A rover's arm slews on a spindle in a bearing block. A plate on the block must hold the slewing motor, end stops, a home switch and the pinion's guard.

Datum: slew axis at the block's top; x to the left, y rearward.

- Block 60 x 60, bore 47 for a bearing flush with the top, M4 threads at (±24, ±24).
- The spindle's flange, 74 in diameter, turns 5.5 above the block. The pinion's hub turns 5 above it.
- Motor below the plate: shaft at (0, −60) with a 14 mm collar; M4 threads at x −31 and 13, y −73 and −47.
- Two M6 stop screws at radius 43, 82° either side of straight back, each taking 840 N sideways.
- Home switch, M5 x 0.5, upright at (−35, −24.5).
- Guard: M4 screws from above at (±21, −53).
- Gear force at the shaft: 810 N.
- Outdoors; two a year.

The pinion's hub turns only 5 mm above the block's top, so the plate is 4 mm thick, and the screws for block and motor are countersunk flush. One flat piece holds motor and block, so the plate's share in the gears' 60 mm centre distance comes from a single cutting and drilling set-up.

It is laser-cut 6061. The outline covers the block, with a 43 mm opening over its bore, and reaches 81 mm forward over the motor, whose collar sits in a 14.2 mm hole. Two ears grow out to the stops at 43 mm radius, and a small one to the home switch. A stop's 840 N presses on 6 x 4 mm of plate with 35 MPa.

The holes for the guard and the switch are tapped right through the 4 mm, so neither needs a nut below the plate. The stops have clearance holes and nuts.

The model, in CadQuery:

```python
"""Base motor plate."""

from math import acos, atan2, cos, hypot, pi, radians, sin
import cadquery as cq

SIDES = (1, -1)  # left, right
CLEAR = {3: 3.4, 4: 4.5, 5: 5.5, 6: 6.6, 8: 9, 10: 11}
BLOCK = 60
BLOCK_BORE = 43
PLATE_SCREW = 24
BASE_MODULE = 1.5
BASE_TEETH = 63
BASE_PINION_TEETH = 17
BASE_CENTRES = BASE_MODULE * (BASE_TEETH + BASE_PINION_TEETH) / 2
BASE_PLATE_T = 4
BASE_MOTOR_SCREWS = [(x, y) for x in (-31, 13) for y in (-13, 13)]
SENSOR_D = 5
BASE_HOME = (-35, -24.5)
BASE_STOPS = [(-43 * sin(radians(s * 82)), 43 * cos(radians(s * 82))) for s in SIDES]  # 82 degrees either side of straight back


def belt(start, r0, end, r1):
    """A piece of the plate whose edge runs round two circles."""
    (x0, y0), (x1, y1) = start, end
    way = atan2(y1 - y0, x1 - x0)
    lean = acos((r0 - r1) / hypot(x1 - x0, y1 - y0))

    def rim(x, y, r, angle):
        return (x + r * cos(angle), y + r * sin(angle))

    return (
        cq.Workplane("XY")
        .moveTo(*rim(x0, y0, r0, way + lean))
        .threePointArc(rim(x0, y0, r0, way + pi), rim(x0, y0, r0, way - lean))
        .lineTo(*rim(x1, y1, r1, way - lean))
        .threePointArc(rim(x1, y1, r1, way), rim(x1, y1, r1, way + lean))
        .close()
        .extrude(BASE_PLATE_T)
    )


PLATE_SCREWS = [(s * PLATE_SCREW, t * PLATE_SCREW) for s in SIDES for t in SIDES]
BASE_PLATE_HOLES = PLATE_SCREWS + [(x, y - BASE_CENTRES) for x, y in BASE_MOTOR_SCREWS]
BASE_GUARD_SCREWS = [(-7, s * 21) for s in SIDES]
BASE_GUARD_HOLES = [(y, -BASE_CENTRES - x) for x, y in BASE_GUARD_SCREWS]

half, front, left = BLOCK / 2 + 1, -BASE_CENTRES - 21, -39
corners = [(half, half, 3), (-half, half, 3), (-half, -half, 5), (left, -half - 8, 5), (left, front, 6), (half - 10, front, 6), (half, -half, 20)]

plate = cq.Workplane("XY").polyline([(x, y) for x, y, r in corners]).close().extrude(BASE_PLATE_T)
for x, y, r in corners:
    plate = plate.edges(cq.selectors.NearestToPointSelector((x, y, BASE_PLATE_T / 2))).fillet(r)

for stop in BASE_STOPS:
    plate = plate.union(belt(stop, 8, (0, 0), half - 1))
plate = plate.union(belt(BASE_HOME, 6, (-PLATE_SCREW, BASE_HOME[1]), 7))

result = (
    plate.faces(">Z")
    .workplane(origin=(0, 0, BASE_PLATE_T))
    .pushPoints([(0, 0)])
    .hole(BLOCK_BORE)
    .pushPoints([(0, -BASE_CENTRES)])
    .hole(14.2)
    # clearance holes for ISO 10642 screws
    .pushPoints(BASE_PLATE_HOLES)
    .cskHole(CLEAR[4], round(2.24 * 4, 1), 90)
    .pushPoints(BASE_STOPS)
    .hole(6.2)
    .pushPoints(BASE_GUARD_HOLES)
    .hole(4)
    .pushPoints([BASE_HOME])
    .hole(SENSOR_D)
)
```
